Background: a spring-loaded relief valve on a small coffee boiler needs the soft piece that closes its inlet. Measure from the face of the plunger that backs it, towards the boiler.

- Plunger: a 4.4 mm face with a 2 mm spigot, 1.3 mm long.
- Seat: a 3 mm hole in brass, chamfered to 3.4 mm. The chamfer starts at 1.4 mm and ends at 1.6 mm; the hole comes out inside the boiler at 2.4 mm.
- Housing bore round the seal: 5.2 mm.
- Closing force 1.95 N, opening at 2.4 bar. It must reseat true every time.
- A finger inside the empty boiler must be able to push the valve open, to check that it isn't stuck.
- Steam to 150 °C, scale, food contact.
- One per pot, 200,000 a year.

Steam at 150 °C and food contact point to silicone, compression moulded with its parting at the back, away from the sealing face.

A flat pad would depend on the plunger landing square. A 90° cone matches the seat's 45° chamfer and centres itself. It starts 4 mm wide, 1.2 mm from the plunger, and overlaps the chamfer by 0.1 mm of radius. The band it seals has a mean diameter of 3.2 mm, or 8 mm², so 1.95 N gives way at 2.4 bar.

The cone narrows to a 1.6 mm pip that ends at 3.4 mm, 1 mm proud inside the boiler, where a finger can reach it. Round the pip the inlet keeps a 0.7 mm gap for steam. Its tip is rounded.

The blind hole is 1.8 mm wide, so it grips the 2 mm spigot. Steam touches only the outside and presses the cap on.

CAD program (OpenSCAD, mm):

```openscad
/*
Valve seal. A cap on the plunger's spigot. Steam meets only its outside, and presses it onto the plunger's face.

That face is at z = 0, and the boiler lies towards -Z.
*/

$fn = 96;

SEAL_D = 4;
SEAL_H = 1.2;
SEAL_HOLE = 1.8;
PIP_D = 1.6;  // the seal's pip stands out inside the boiler, where a finger lifts the valve at washing
PIP_L = 1;
SPIGOT_L = 1.3;
CONE_H = (SEAL_D - PIP_D) / 2;
PIP_FILLET = PIP_D / 4;

eps = 0.01;

module seal() {
    pip_end = -SEAL_H - CONE_H - PIP_L;

    difference() {
        rotate_extrude()
            polygon(concat(
                [
                    [0, 0],
                    [SEAL_D / 2, 0],
                    [SEAL_D / 2, -SEAL_H],
                    [PIP_D / 2, -SEAL_H - CONE_H]
                ],
                // rounded end of the pip
                [for (i = [0 : $fn / 4])
                    let (a = -360 * i / $fn)
                    [PIP_D / 2 - PIP_FILLET + PIP_FILLET * cos(a),
                     pip_end + PIP_FILLET + PIP_FILLET * sin(a)]],
                [[0, pip_end]]
            ));

        // blind hole for the spigot
        translate([0, 0, -SPIGOT_L])
            cylinder(d = SEAL_HOLE, h = SPIGOT_L + eps);
    }
}

seal();
```
